This plate joins the runners of a track carriage and carries a welding robot. Datum: its middle, x along the track. 120 a year.

1. Six links carry it at x = −330, 0 and 330, under y = ±280 to ±310. Each takes two M12 screws, at ±28 in x, y = ±295. Their tops must share one plane.
2. Robot riser at (173, 0): eight M16 on a 372 circle, at 30° and 60° in each quadrant.
3. Gearbox plate at (−252, 61): four M12 on a 170 square. Its 130 mm spigot dips into the deck and shifts 2.75 each way.
4. Setting block: M10 at (−277, −55) and (−227, −55).
5. Chain: M6 at (408, ±45). Guard, from below: M6 at (−292, −4) and (−106, −4).
6. Grease fittings, M10: (−158, 76), (−108, 47), and x = −270, 60 and 270 at y = ±295.
7. Load: 10 kN down, or 2,770 N m of tilt. A platform's edge rests on the rear 33 mm. Its two girders, 620 mm apart, are screwed to the links' outer faces and pass the plate's sides over the rear 23 mm.

Stiffness decides the thickness. Across the 560 mm between links, 10 kN in the middle bends a 30 mm plate by about 0.1 mm at 13 MPa, with the gearbox hole taken out of the section. A 20 mm plate would bend 3.4 times as far, and the robot's tilt would follow.

The outline is 860 × 616 mm, long enough for the chain's screws. It is plasma cut from S235, together with the 140 mm gearbox hole. That leaves 5 mm round the spigot, 2.25 mm over its 2.75 mm of shift, and a plasma cut through 30 mm can be 1 mm out. A 136 mm hole would leave only 0.25 mm over the shift, and the spigot might strike its edge before the gearbox is set. Between the hole and the guard's nearest M6 stand 3.3 mm, enough for a screw that carries only a sheet guard.

Each side lies 2 mm inside the links' outer faces. On a plate flush with them, 620 mm wide, a side that is cut 1 mm proud would keep the platform's girder off the links. The 2 mm takes up that 1 mm and the 0.75 mm that the plate can shift round its M12 screws.

A cut plate is not flat enough for the links. So only two strips of the underside, from y = ±256 outward, are milled 1 mm deep in one set-up. The rest stays as rolled.

The router that mills the seats also breaks the edges. All screw holes are drilled in a jig. Four 6.6 mm holes hold the plate on the router. The front two later take cable ties; the platform's edge covers the rear two.

CAD program (FreeCAD, mm):

```python
"""Deck."""

import math
import FreeCAD as App
import Part
from FreeCAD import Vector

J1_X = 2555
MODULE, PINION_TEETH, FELT_TEETH = 3, 24, 14
RACK_PITCH_Y = 97
PINION_X = 2130
PINION_Y = RACK_PITCH_Y - MODULE * PINION_TEETH / 2
FELT_X, FELT_Y = PINION_X + 10 * math.pi * MODULE, RACK_PITCH_Y - MODULE * FELT_TEETH / 2
LINK_L = 100
LINK_XS = (2052, 2382, 2712)
LINK_Y = (280, 310)
DECK_L, DECK_Z, DECK_T, DECK_R = 860, 355, 30, 5
DECK_TOP = DECK_Z + DECK_T
DECK_INSET, PILOT_ROOM = 2, 5  # for a plasma cut that is 1 mm out: from the links' outer faces to the sides, and round the gearbox's spigot, which shifts 2.75
LINK_TOP, DECK_SEAT_Y = DECK_Z + 1, 256  # the deck's underside is milled to one plane along both edges
GEARBOX_PILOT = (130, 30)
GEARBOX_PLATE = (200, 20)
GEARBOX_PLATE_SCREWS = 170
MESH_BLOCK = (140, 20, 30)
MESH_SCREW_X = 25
MESH_GAP = 6
PINION_GUARD = (2070, 2300, 12, 82, 260)  # from and to in x and y, bottom
RISER_PCD = 372
CHAIN_H = 56
CHAIN_MOVING = (2845, DECK_TOP + CHAIN_H / 2 + 1)
CLEAR = {3: 3.4, 4: 4.5, 5: 5.5, 6: 6.6, 8: 9, 10: 11, 12: 13.5, 16: 17.5}
Z = Vector(0, 0, 1)
SIDES = (-1, 1)


def corners(dx, dy, at=Vector()):
    return [at + Vector(a * dx / 2, b * dy / 2, 0) for a in SIDES for b in SIDES]


def holes(places, d, depth, way=-Z):
    return [Part.makeCylinder(d / 2, depth, p, way) for p in places]


CHAIN_END_HOLES = [Vector(-55, s * 45, 0) for s in SIDES]
DECK_SCREWS = [Vector(x + a * 28, b * sum(LINK_Y) / 2, DECK_TOP) for x in LINK_XS for b in SIDES for a in SIDES]
GREASE_SIDES = [(x, way, s) for x, way in zip(LINK_XS, (1, 1, -1)) for s in SIDES[::-1]]
GREASE_NIPPLES = [Vector(x + way * (LINK_L / 2 + 10), s * sum(LINK_Y) / 2, DECK_TOP) for x, way, s in GREASE_SIDES]
GEARBOX_PLATE_HOLES = corners(GEARBOX_PLATE_SCREWS, GEARBOX_PLATE_SCREWS, Vector(PINION_X, PINION_Y, DECK_TOP))
MESH_AT = Vector(PINION_X, PINION_Y - GEARBOX_PLATE[0] / 2 - MESH_GAP - MESH_BLOCK[1] / 2, DECK_TOP)
MESH_SCREWS = [MESH_AT + Vector(s * MESH_SCREW_X, 0, 0) for s in SIDES]
RISER_HOLES = [
    Vector(
        J1_X + RISER_PCD / 2 * math.cos(math.radians(a + 90 * k)),
        RISER_PCD / 2 * math.sin(math.radians(a + 90 * k)),
        DECK_TOP,
    )
    for k in range(4)
    for a in (30, 60)
]
CHAIN_SCREWS = [Vector(CHAIN_MOVING[0], 0, DECK_TOP) + p for p in CHAIN_END_HOLES]
FELT_AT, LUBRICATOR_AT = Vector(FELT_X, FELT_Y, DECK_TOP), Vector(PINION_GUARD[1] - 26, 47, DECK_TOP)
DECK = Vector(LINK_XS[1], 0, DECK_Z)
GUARD_SCREWS = [Vector(x, PINION_GUARD[2] - 16, DECK_Z) for x in (PINION_GUARD[0] + 20, PINION_GUARD[1] - 24)]
DECK_HOLD_DOWNS = corners(DECK_L - 60, 360, Vector(0, 0, DECK_T))  # to hold it on the router; the front two also take cable ties
DECK_SEATS = [
    Part.makeBox(DECK_L + 40, LINK_Y[1] + 20 - DECK_SEAT_Y, 2, Vector(-DECK_L / 2 - 20, y, LINK_TOP - DECK_Z - 2))
    for y in (DECK_SEAT_Y, -LINK_Y[1] - 20)
]


def own(places):
    return [p - DECK for p in places]


def deck_blank():
    width = 2 * (LINK_Y[1] - DECK_INSET)
    blank = Part.makeBox(DECK_L, width, DECK_T, Vector(-DECK_L / 2, -width / 2, 0))
    upright = [e for e in blank.Edges if e.BoundBox.ZLength > DECK_T / 2]
    blank = blank.makeFillet(DECK_R, upright)
    pilot = own([Vector(PINION_X, PINION_Y, DECK_TOP)])
    return blank.cut(holes(pilot, GEARBOX_PILOT[0] + 2 * PILOT_ROOM, DECK_T))


cuts = holes(own(DECK_SCREWS), CLEAR[12], DECK_T)
cuts += holes(DECK_HOLD_DOWNS, CLEAR[6], DECK_T)
cuts += holes(own(GEARBOX_PLATE_HOLES), 12, DECK_T)  # M12
cuts += holes(own(MESH_SCREWS), 10, DECK_T)  # M10
cuts += holes(own(RISER_HOLES), 16, DECK_T)  # M16
cuts += holes(own(CHAIN_SCREWS), 6, 16)  # M6
cuts += holes(own(GUARD_SCREWS), 6, 16, Z)  # M6, from below
cuts += holes(own([FELT_AT, LUBRICATOR_AT, *GREASE_NIPPLES]), 10, DECK_T)  # M10

result = deck_blank().cut(DECK_SEATS).cut(cuts)
Part.show(result)
```
